A copper earth bar runs across the bottom of a steel cabinet. Two cleats hold it and bond it to the cabinet's floor. If a live wire touches the shell, the fault current passes through them until the fuses clear, so the contact has to be metal to metal, over as much area as the bar offers.

The bar is 5 mm thick and stands on edge, 30 mm high. Its lower edge is 9 mm above the floor. The cleat goes behind it. An M8 bolt comes from the front, 24 mm above the floor, through a 9 mm hole in the bar, with its nut behind the cleat.

The bar weighs 900 × 30 × 5 mm³ × 8.9 g/cm³ = 1.2 kg, or 6 N on each cleat. The floor is 2 mm sheet, powder coated after welding. We fit 240 cleats a year, indoors.

Contact area decides the shape, because the weight is only 6 N. The cleat is an L of 2 mm DC01, laser cut, bent once and welded to the floor. Its face is masked when the cabinet is coated, since powder would insulate it.

The upright is 39 mm high and ends level with the bar's upper edge. The bend is over 4 mm above the floor, below the bar's lower edge at 9 mm. So the bar lies on flat metal over its full height, 30 × 40 mm less the hole.

The foot runs 30 mm backward, away from the bar, where its edges can be reached for welding. It lies low enough to leave the nut free.

The hole is 10 mm for an M8 bolt. Both cleats are welded and can't be shifted, and 1 mm of play each way lets them meet the holes in the one bar.

The part in CadQuery (millimetres):

```python
"""Earth cleat."""

import cadquery as cq

SHEET = 2
FOOT_T = 5
CHANNEL_H = 75
SHELL_Z = FOOT_T + CHANNEL_H
FLOOR_Z = SHELL_Z + SHEET
BAR_W = 30
EARTH_Z = 106
CLEAR = {3: 3.4, 3.5: 4, 4: 4.5, 4.2: 4.8, 5: 5.5, 6: 6.6, 8: 9, 10: 11, 12: 13}

height = EARTH_Z - FLOOR_Z
top = height + BAR_W / 2

cleat = (
    cq.Workplane("YZ")
    .polyline([(0, 0), (30, 0), (30, SHEET), (SHEET, SHEET), (SHEET, top), (0, top)])
    .close()
    .extrude(20, both=True)
    .edges(cq.selectors.NearestToPointSelector((0, SHEET, SHEET)))
    .fillet(SHEET)
    .edges(cq.selectors.NearestToPointSelector((0, 0, 0)))
    .fillet(2 * SHEET)
)
hole = cq.Workplane("XZ").center(0, height).circle((CLEAR[8] + 1) / 2).extrude(-SHEET)

result = cleat.cut(hole)
```
